Four flat coils lie on this shelf near the top of a clear cube. Datum: the shelf's centre, x right, y to the rear, mm.

- Walls: inner faces at ±33 on all sides, 2 thick. Each has two slots 10.3 wide and 2.3 high, 25 either side of its middle.
- Coils: 31 x 25 x 5, the first centred at (17.5, 20.5) with its length along x, the others each a quarter turn further about the centre.
- Each coil's two leads, with splices 2.2 thick already on, go down beside the middle of a wall.
- A thermal fuse, 2.1 x 6.5 with 0.5 mm legs 13 apart bent down, must touch each coil's underside. The first is centred at (5, 20.5) along y, the others a quarter turn further.
- Load: 0.65 N, or 13 N in a shock.
- Coils run warm, and reach 76 °C in a fault.
- It must be see-through; 20 a year.

Acrylic doesn't soften yet at the fault temperature of 76 °C and is clear, so the shelf is laser-cut from a 2 mm sheet.

A 66 mm square fills the case. Two tabs a side, 10 mm wide and 2 mm long, enter the walls' slots and set the shelf's height and squareness. Their outer corners are cut back 0.3 mm to find the slots.

A notch in the middle of each edge, 7 mm wide and 3 mm deep, passes the leads with their 2.2 mm splices. All but 1.5 mm of its width lies in the free gap between two coils.

The fuses go through slots of 2.3 x 14 mm. The 2.1 mm body then lies within the shelf's thickness but for 0.1 mm, against the copper, and both legs point down where they can be soldered.

These slots weaken the plate most. Taken as a strip held at two sides only, 13 N gives 107 N mm over the 52 mm of width left beside a slot: about 3 MPa.

CAD program (build123d, mm):

```python
"""Shelf."""

from build123d import *

WIDTH = 70
SHEET = 2                           # set to the sheet as measured
INSIDE = WIDTH - 2 * SHEET
SHELF_Z = 66                        # the underside's height in the case, as for coils and fuses; the shelf itself is drawn up from z = 0
TAB, TAB_PITCH, TAB_LEAD_IN = 10, 50, 0.3
NOTCH, NOTCH_DEPTH, NOTCH_R = 7, 3, 1   # the coil leads' way through the shelf
COIL_L = 31
COIL_W = 25
BUILD = 6                           # width of the winding
COIL_X, COIL_Y = (INSIDE - COIL_L) / 2, (INSIDE - COIL_W) / 2   # each coil lies against the two walls of its corner, which place and square it
COIL_Z = SHELF_Z + SHEET
FUSE_D = 2.1
FUSE_WIRE = 0.5
FUSE_SLOT = (2.3, 14)               # in the shelf
COILS = [Rot(Z=90 * k) * Pos(COIL_X, COIL_Y, COIL_Z) for k in range(4)]         # a pinwheel: rear right, rear left, front left, front right
FUSES = [place * Pos((BUILD - COIL_L) / 2, 0, -FUSE_D / 2) for place in COILS]  # under the limb next to the leads

with BuildPart() as shelf:
    with BuildSketch() as flat:
        Rectangle(INSIDE, INSIDE)
        with PolarLocations(INSIDE / 2, 4):
            with GridLocations(0, TAB_PITCH, 1, 2):
                Rectangle(2 * SHEET, TAB)
            RectangleRounded(2 * NOTCH_DEPTH, NOTCH, NOTCH_R, mode=Mode.SUBTRACT)
        chamfer(flat.vertices().filter_by(lambda v: max(abs(v.X), abs(v.Y)) > (INSIDE + SHEET) / 2), TAB_LEAD_IN)
        with Locations([Pos(place.position.X, place.position.Y) * Rot(place.orientation) for place in FUSES]):
            RectangleRounded(*FUSE_SLOT, FUSE_WIRE, mode=Mode.SUBTRACT)
    extrude(amount=SHEET)

result = shelf.part
```
